Service staff reach a cabinet's electrical bay from above. The front part of the top must come off by itself, while the rear part, with an exhaust duct through it, stays fixed.

Datum: middle of the front edge, at the level of the supporting flanges.

- Cover the full 900 width, from the front to 250 back. The fixed roof, 1 mm thick, starts at 251 and must look level with it.
- Support: a front flange 28 deep and 760 long, and side flanges 28 wide. Nothing supports the rear edge between the side flanges.
- The front corners below have a 20 radius.
- An earth lead with 300 free length rises from 350 right, 235 back and 173 down. It must reach its connection with the lid lifted 120.
- The lid's screws also earth the steel band below the front edge, so they need bare metal to bear on.
- It carries its own weight only. Dry room. 400 a year.

The unsupported rear edge is the problem. It spans 844 mm between the side flanges. Flat 1 mm sheet, overhanging the front flange by 222 mm, would sag there by about 1 mm and give under a hand. I fold the edge down 20 mm, which stiffens it, so the joint with the roof looks level.

The rib is 832 mm long and ends 6 mm short of each side flange. Reliefs at its ends let the bend stop cleanly.

The rest is a flat 900 × 250 panel of 1 mm DC01, laser cut, bent once and powder coated, with 20 mm front corners to match the band below. Five 6 mm holes take M5 screws: three along the front, 16 in from the edge, and one over each side flange, 220 back. A 5 mm hole at 330 right and 180 back takes the earth stud, close to where the lead rises. Before coating, a land 12 mm across is masked round each screw hole on the top face: the screw heads must meet bare steel there, to carry the earth on to the band. The heads are 9.5 mm across and can sit 0.5 mm off centre, so they reach over 10.5 mm; on a smaller land their rims would rest on the coat.

The model, in build123d:

```python
"""Lid."""

from build123d import *

WIDTH = 900
HALF = WIDTH / 2
THIN = 1
THICK = 3
CORNER = 20
TOP_FLANGE = 28
M5_HOLE = 6
SIDES = (-1, 1)
WALL_X = 300
LID_D = 250
RIB_H = 20
RIB_X = HALF - TOP_FLANGE - 6
ROOF_SIDE = [(s * (HALF - 16), LID_D + t * 30) for s in SIDES for t in SIDES]
ROOF_FRONT = [(x, 16) for x in (-WALL_X, 0, WALL_X)]
LID_EARTH = (330, 180)


def folded(t, *points):
    """Section of a folded sheet, which lies left of the line through the points. A third number is that corner's radius."""
    face = [Vector(*p[:2]) for p in points]
    left = [(b - a).normalized().rotate(Axis.Z, 90) for a, b in zip(face, face[1:])]
    back = [p + (a + b) * (t / (1 + a.dot(b))) for p, a, b in zip(face, left[:1] + left, left + left[-1:])]
    turns = [1 if a.cross(b).Z > 0 else -1 for a, b in zip(left, left[1:])]
    with BuildSketch() as section:
        Polygon(*face, *back[::-1], align=None)
        for point, turn, near, far in zip(points[1:], turns, face[1:], back[1:]):
            radius = point[2] if len(point) > 2 else 2 * t if turn > 0 else t
            fillet(section.vertices().sort_by_distance(near)[0], radius)
            fillet(section.vertices().sort_by_distance(far)[0], radius - turn * t)
    return section.sketch


def block(plane, u, v, depth, radius=0, mode=Mode.ADD):
    """A rectangle over the ranges u and v, extruded from the plane."""
    with BuildSketch(plane) as outline:
        with Locations((sum(u) / 2, sum(v) / 2)):
            Rectangle(u[1] - u[0], v[1] - v[0])
        if radius:
            fillet(outline.vertices(), radius)
    extrude(outline.sketch, depth, mode=mode)


def span(size, middle=0):
    return middle - size / 2, middle + size / 2


def pierce(plane, d, points, reach=THICK):
    """Holes through the sheet that lies at the plane."""
    with BuildSketch(plane) as holes:
        with Locations(*points):
            Circle(d / 2)
    extrude(holes.sketch, reach, both=True, mode=Mode.SUBTRACT)


def roof_panel(depth, corner):
    """Its rib hangs from the edge on y = 0."""
    with BuildPart() as panel:
        with BuildSketch() as outline:
            with Locations((0, depth / 2)):
                Rectangle(WIDTH, depth)
            fillet(outline.vertices().group_by(Axis.Y)[-1], corner)
        extrude(amount=THIN)
        block(Plane.XY, span(2 * RIB_X + 4), (0, 3 * THIN), THIN, mode=Mode.SUBTRACT)  # bend reliefs
        extrude(Plane.YZ * folded(THIN, (depth / 2, THIN), (0, THIN), (0, THIN - RIB_H)), RIB_X, both=True)
    return panel.part


with BuildPart() as lid:
    add(Location((0, LID_D, 0), (0, 0, 180)) * roof_panel(LID_D, CORNER))
    pierce(Plane.XY, M5_HOLE, ROOF_SIDE[::2] + ROOF_FRONT)
    pierce(Plane.XY, 5, [LID_EARTH])

result = lid.part
```
